- Forms the undriven end of a roller brush's core on an outdoor cleaning robot.
- Datum: the end of the core, an aluminium tube of 40 mm outside diameter, bored 37 mm for a depth of 38. Distances run outward.
- A brush hub with a 30 mm bore, 15 long, starts at 43. Its M4 set screw sits at 53.5.
- A 6001 bearing (12 bore, 28 outside, 8 wide) starts at 60. It stays on the shaft while the hub, and then a bristle sleeve of 40.2 mm bore, slide off over it.
- Beyond the bearing the way is open through a 14 mm hole in a fixed cap, whose outer face lies at 74.
- Torque to the hub: up to 7 N m. Radial load at the bearing: 50 N.
- Water and detergent; no play may develop in the core.
- One per robot, 300 a year.

Everything that comes off must pass over what stays, so the diameters fall outward: 40 mm collar, 30 mm hub seat, 15 mm shoulder, 12 mm bearing seat. The 28 mm bearing passes through the hub's bore. I turn it from 303 stainless, which machines well and resists rust under the bearing.

The spigot is 36 mm long and 0.06 mm larger than the tube's bore, and is pressed in up to the collar. That gives about 8 MPa of contact pressure. With a friction of 0.1, 8 x π x 37 x 36 x 0.1 x 18.5 is some 60 N m, against 7 needed, with no pin to work loose.

A 30 mm hole, 68 deep, takes 0.38 kg out of the thick end and leaves a 3.5 mm wall in the spigot. The set screw bears on a milled flat, 1 mm deep, so its mark can't jam the hub. The 12 mm end runs on 6 mm past the bearing and ends flush with the cap. An end 12 mm longer would stand out of the cap by all of that and turn there unguarded, where it can catch a glove or a cord, and nothing needs that length.

CAD program (FreeCAD, mm):

```python
"""Idle stub shaft. z = 0 is the inner end of its spigot and z points outward, so the core's end lies at z = 36.
BEAM_HALF (where the bearing starts), CORE_HALF, HUB_X and STUB_TIPS count from the middle of the brush."""

import FreeCAD as App
import Part
from FreeCAD import Vector

LEAD_IN = 0.5                         # chamfer on shaft ends and bores
SLIP, PRESS = 0.03, 0.01              # taken on the shaft, or on the seat of a bought ring
B6001 = (12, 28, 8)
BEAM_HALF = 555
CORE_D = 40
CORE_HALF = 495
CORE_SEAT = 37
SPIGOT_L, SPIGOT_GRIP, SPIGOT_HOLLOW, STUB_D = 36, 0.06, (30, 68), 15      # each stub shaft is pressed in up to its collar
HUB_X = 538
HUB_FLANGE = 6
HUB_L = 15
HUB_BORE = 30
HUB_FLAT = (6, 1)                     # on each stub shaft, for the hub's set screw: width, depth
STUB_TIPS = (569, 592)                # the idle and the driven stub shaft end here, the idle one flush with the bearing's cap
HUB_SCREW_Z = (HUB_FLANGE + HUB_L) / 2
STUB_FROM = CORE_HALF - SPIGOT_L
IDLE_STUB = [
    (CORE_SEAT + SPIGOT_GRIP, SPIGOT_L),
    (CORE_D, HUB_X - STUB_FROM),
    (HUB_BORE - SLIP, HUB_X + HUB_L - STUB_FROM),
    (STUB_D, BEAM_HALF - STUB_FROM),
    (B6001[0] + PRESS, BEAM_HALF + B6001[2] - STUB_FROM),
    (B6001[0] - SLIP, STUB_TIPS[0] - STUB_FROM),
]
STUB_FLAT_Z, STUB_FLAT_X = HUB_X + HUB_SCREW_Z - STUB_FROM, (HUB_BORE - SLIP) / 2 - HUB_FLAT[1]


def contour(steps):
    """(radius, z) along a stepped outside, with a lead-in on its ends and on each shoulder that has room for one."""
    points, start = [], 0
    for k, (d, end) in enumerate(steps):
        for z, other, run in ((start, k - 1, 1), (end, k + 1, -1)):
            free = not 0 <= other < len(steps) or d - steps[other][0] > 4 * LEAD_IN
            ramp = run > 0 and k > 0 and abs(steps[other][0] - d) < 0.1      # onto a press seat
            if free and end - start > 2 * LEAD_IN:
                corner = [(d / 2 - LEAD_IN, z), (d / 2, z + run * LEAD_IN)]
            else:
                corner = [(d / 2, z + 2 * ramp)]
            points += corner[::run]
        start = end
    return points


def revolved(points):
    """Revolves a closed outline of (radius, z) about z."""
    outline = [Vector(r, 0, z) for r, z in points]
    section = Part.Face(Part.makePolygon(outline + outline[:1]))
    return section.revolve(Vector(0, 0, 0), Vector(0, 0, 1), 360)


def turned(steps):
    return revolved([(0, 0), *contour(steps), (0, steps[-1][1])])


def stub_shaft(steps):
    hollow_d, hollow_l = SPIGOT_HOLLOW
    hollow = Part.makeCylinder(hollow_d / 2, hollow_l)
    flat = Part.makeBox(HUB_BORE, HUB_BORE, HUB_FLAT[0],
                        Vector(STUB_FLAT_X, -HUB_BORE / 2, STUB_FLAT_Z - HUB_FLAT[0] / 2))
    return turned(steps).cut(hollow).cut(flat)


shaft = stub_shaft(IDLE_STUB)

result = shaft
Part.show(result)
```
